Design the piece that fills the gap between a breaker's side plate and its back head, so that the cross bolts can clamp the head.

- Gap: 12 mm, between flat faces.
- Datum: the line of the two cross bolts; heights from the head's middle.
- Back head: 100 mm high. Its joint with the next block is 31 mm ahead of the datum, and the pad must not bridge it.
- Cross bolts: M16, at heights ±63, so they pass above and below the head. Each is tightened to 150 N·m, about 47 kN.
- Side plate: 8 mm mild steel, flat up to height 75, where a bend starts.
- Vibration, rain and mud.
- 2,000 a year, two per breaker.

The bolts pull 13 to 14 mm outside the head's edges, so the 8 mm side plate would bend there on its own. The pad is therefore 146 mm high and reaches past both bolts. Welded to the plate, it makes a section 65 mm wide and 20 mm thick. 47 kN x 14 mm is 658 N·m, which gives about 150 MPa. That holds only if the weld makes the two work as one.

It is cut from 12 mm S235, which welds to the plate and needs no machining to fill the gap. Open forks 17.5 mm wide take the bolts.

The pad runs 45 mm behind the bolts and 20 mm ahead, so it stays 11 mm short of the joint. Pressure on the head is about 15 MPa. The outer corners are rounded to 5 mm.

The part in FreeCAD (millimetres):

```python
"""Pad."""

import FreeCAD as App
import Part
from FreeCAD import Vector

SIDE_T = 8
SIDE_Y = 68
BOLT_HOLE = 17.5
CROSS_Z = 63
PAD_REAR, PAD_FRONT, PAD_H = 45, 20, 146  # the cross bolts, at 150 N m, clamp the back head between the pads
CELL_W = 96
INNER_Y = SIDE_Y - SIDE_T
PAD_T = INNER_Y - CELL_W / 2


def slot(side):
    r = BOLT_HOLE / 2
    y_in = side * CROSS_Z
    y_out = side * (PAD_H - CROSS_Z)
    a = Vector(-r, y_out, -PAD_T)
    b = Vector(-r, y_in, -PAD_T)
    c = Vector(r, y_in, -PAD_T)
    d = Vector(r, y_out, -PAD_T)
    bottom = Vector(0, y_in - side * r, -PAD_T)
    wire = Part.Wire([
        Part.LineSegment(a, b).toShape(),
        Part.Arc(b, bottom, c).toShape(),
        Part.LineSegment(c, d).toShape(),
        Part.LineSegment(d, a).toShape(),
    ])
    return Part.Face(wire).extrude(Vector(0, 0, 2 * PAD_T))


slots = [slot(-1), slot(1)]

pad = Part.makeBox(PAD_REAR + PAD_FRONT, PAD_H, PAD_T, Vector(-PAD_REAR, -PAD_H / 2, -PAD_T / 2))
corners = [e for e in pad.Edges if e.BoundBox.ZLength > PAD_T / 2]
result = pad.makeFillet(5, corners).cut(slots)

Part.show(result)
```
